A small lidar turret pans on top of a robot. This part houses the pan servo and carries the turret. The origin is on the pan axis, at the top of the bracket below. Up and down are meant along z here; at work the robot hangs on a facade, so z points level out from the wall and +y points up.

- Bracket: top 120 × 100 mm, with pilots for 3.5 mm tapping screws at (±46, ±39), reached only from above.
- Servo: sealed, 28.5 × 46.5 × 34 mm, hung with its output up. M2.5 threads in its top at (±11, 10) and (±11, −30). A 20 mm horn stands 6 mm above its top face, and another 6 mm below its bottom face.
- The turret's foot sits on the upper horn and on a 1 mm thrust ring, 78 mm across, which rests on this part.
- A keeper ring over the foot is held by four 3.5 mm tapping screws at (±42, ±19).
- Two 4 mm cables come up from the bracket. One ends at the servo; the other leaves sideways, and so does one from the servo to the turret.
- Moving mass 0.5 kg; rain; 20 a year.

It is a hollow box with many bosses, needed twenty times a year, so I print it in PA12 with 2.5 mm walls.

The turret's foot touches both horn and thrust ring. The horn stands 6 mm above the servo and the ring is 1 mm thick, so the top plate must be 5 mm. Below it come 34 mm of servo and 6 mm of lower horn, 45 mm in all. I make the box 46 mm high, which leaves 1 mm above the bracket.

The box measures 110 × 96 mm, with a 120 × 99 mm flange 6 mm high at its foot. The bracket's screws go down 8 mm wells inside 14 mm columns, and their heads rest on 4 mm of nylon. The servo's screw heads are sunk 2.8 mm so that the thrust ring lies flat.

Bosses under the top have pilot holes 10.5 mm deep for the keeper's screws. An 8 mm hole in each side lets one cable out.

Rain gets in by these holes too. At work the −y wall is the box's floor, and without a drain water can stand 33 mm deep round the servo before it runs out at a cable hole. So that wall has an 8 mm drain hole at x = 0, z = 12, which leaves 2 mm between hole and flange.

CAD program (CadQuery, mm):

```python
"""Mast base."""

import cadquery as cq

CLEAR = {2.5: 2.9, 3: 3.4, 4: 4.5, 5: 5.5, 6: 6.6, 8: 9.0}
TAPPING_PILOT = 2.8
TAPPING_CLEAR = 4.0
QUARTERS = ((1, 1), (-1, 1), (-1, -1), (1, -1))
BRACKET = (120, 100, 80)
MAST_EXIT = (8, 24)
MAST_DRAIN = (0, 12)  # x and z in the -y wall, which is the floor at work
MAST_FOOT_T = 6
MAST_BASE, MAST_SCREWS, MAST_TOP_T = (110, 96, 46), [(x, y) for x in (-46, 46) for y in (-39, 39)], 5
HORN_D = 20
SERVO_HOLES = [(x, y) for x in (-11, 11) for y in (10, -30)]
KEEPER_SCREWS = [(sx * 42, sy * 19) for sx, sy in QUARTERS]


def discs(points, d, z, height, plane="XY"):
    return cq.Workplane(plane).workplane(offset=z).pushPoints(points).circle(d / 2).extrude(height)


def block(w, h, r, height, top=0):
    """A rounded rectangle raised along z, with its top edges rounded."""
    part = cq.Workplane("XY").rect(w, h).extrude(height).edges("|Z").fillet(r)
    return part.faces(">Z").edges().fillet(top) if top else part


wide, long, high = MAST_BASE
base = (
    block(wide, long, 9, high, 4)
    .union(block(BRACKET[0], BRACKET[1] - 1, 9, MAST_FOOT_T, 1))
    .cut(block(wide - 5, long - 5, 6.5, high - MAST_TOP_T))
    .union(discs(MAST_SCREWS, 14, 0, high - MAST_TOP_T))
    .union(discs(KEEPER_SCREWS, 10, high, -12))
    .cut(discs(KEEPER_SCREWS, TAPPING_PILOT, high, -10.5))
)
for points, d, z in (
    (MAST_SCREWS, TAPPING_CLEAR, 0),
    (MAST_SCREWS, 8, 4),
    ([(0, 0)], HORN_D + 1, 0),
    (SERVO_HOLES, CLEAR[2.5], 0),
    (SERVO_HOLES, 5, high - 2.8),
):
    base = base.cut(discs(points, d, z, high))
for side in (1, -1):
    base = base.cut(discs([(-side * MAST_EXIT[0], MAST_EXIT[1])], 8, side * wide / 2, -2.5 * side, "YZ"))
base = base.cut(discs([MAST_DRAIN], 8, long / 2, -2.5, "XZ"))

result = base
```
